- Glows at the outer end of a drone's arm, so that the pilot sees where the aircraft is.
- Datum, mm: rotor axis, pod's underside at z 0, x outward.
- Opening in the pod's round wall: 57° to either side of x, from z 10.9 up to the rim at z 16.3. The wall's outside radius there is about 11.2, its thickness 1.1.
- A cap closes the rim from above after the window is in.
- Lamp board: 12 wide, 4.2 high, 0.8 thick. It stands upright and square to x with its inner face at x 5.6, top at z 16.1, is glued to the window, and is wired from behind.
- Sun, dust and propeller-strike knocks, 5 to 35 °C.
- 240,000 a year; one part for every arm.

Since the cap closes over it, the window needs no screw or clip: it drops into the opening and is trapped. It ends at z 16.15, which leaves 0.15 mm under the cap, so the cap seats on the pod and not on the window.

Opal polycarbonate spreads one LED's light and takes knocks. The LED shines straight onto about 80° of the 114° arc; the ears shade the last 17° or so at each end, which glow more faintly. The wall is about 1.4 mm thick and stands roughly 0.1 mm proud of the pod.

Two ears on the inside carry slots for the ends of the lamp board. The slots begin at z 11.9 and are open at the top, so the board slides down into place and is glued there before the window goes into the arm; the cap is hollow above the board and would not keep it down. Between the ears the back is open for the wires.

The piece is symmetrical about x and fits left and right arms. All its surfaces run up and down with a slight taper, so it needs no slides in the mould.

CAD program (FreeCAD, mm):

```python
"""Pod window."""

import math
import FreeCAD as App
import Part
from FreeCAD import Vector

THIN = 1.1  # arms, pods and inner walls
DRAFT = math.tan(math.radians(0.7))
POD_R = 11.4
POD_SEAM = 16.3
WINDOW_HALF, WINDOW_H = 57, 5.4
LAMP_BOARD_X = 5.6
LAMP_BOARD = (12, 4.2, 0.8)


def polar(radius, angle):
    return radius * math.cos(math.radians(angle)), radius * math.sin(math.radians(angle))


def oblong(x0, x1, y0, y1):
    return [(x0, y0), (x1, y0), (x1, y1), (x0, y1)]


def outline_points(corners, z, inset):
    """The counterclockwise corners (x, y) at height z, moved inward by inset."""
    points = [Vector(x, y, z) for x, y in corners]
    moved = []
    for k, here in enumerate(points):
        come = (here - points[k - 1]).normalize()
        go = (points[(k + 1) % len(points)] - here).normalize()
        moved.append(here + (go - come) * (inset / come.cross(go).z))
    return moved


def slab(corners, start, end):
    """An outline drawn through two levels (height, inset), with flat sides."""
    a = outline_points(corners, *start)
    b = outline_points(corners, *end)
    faces = [Part.Face(Part.makePolygon(ring + ring[:1])) for ring in (a, b)]
    for k in range(len(a)):
        faces.append(Part.Face(Part.makePolygon([a[k - 1], a[k], b[k], b[k - 1], a[k - 1]])))
    return Part.makeSolid(Part.makeShell(faces))


def rib(corners, tip, root, draft=DRAFT):
    """An outline that is true at height tip and grows by the draft toward height root."""
    return slab(corners, (tip, 0), (root, -abs(root - tip) * draft))


def turned(start, end):
    """An upright round body through two (radius, height) points, with its seam on -x."""
    (r0, z0), (r1, z1) = start, end
    body = Part.makeCone(r0, r1, z1 - z0, Vector(0, 0, z0))
    body.rotate(Vector(0, 0, 0), Vector(0, 0, 1), 180)
    return body


def leaning_round(r, z0, z1):
    return turned((r - z0 * DRAFT, z0), (r - z1 * DRAFT, z1))


def sector(half, reach=20):
    return [(0, 0), polar(reach, -half), (2 * reach, 0), polar(reach, half)]


low, top, (wide, high, thick) = POD_SEAM - WINDOW_H, POD_SEAM - 0.15, LAMP_BOARD
inner = POD_R - THIN - POD_SEAM * DRAFT - 0.14

window = leaning_round(POD_R + 0.1, low, top)
window = window.common(slab(sector(WINDOW_HALF), (low, 0), (POD_SEAM, 0.06)).translated(Vector(0.08, 0, 0)))
window = window.cut(turned((inner - 0.13, low - 1), (inner - 0.04, POD_SEAM + 1)))

ear = rib(oblong(LAMP_BOARD_X - 1.1, LAMP_BOARD_X + thick + 1, wide / 2 - 1, POD_R), top, low)
ear = ear.common(turned((inner + 0.04, low), (inner - 0.02, POD_SEAM)))
window = window.multiFuse([ear, ear.mirror(Vector(0, 0, 0), Vector(0, 1, 0))]).removeSplitter()

board = slab(
    oblong(LAMP_BOARD_X, LAMP_BOARD_X + thick, -wide / 2, wide / 2),
    (POD_SEAM - high - 0.2, -0.02),
    (POD_SEAM + 1, -0.08),
)
window = window.cut(board).removeSplitter()

result = window
Part.show(result)
```
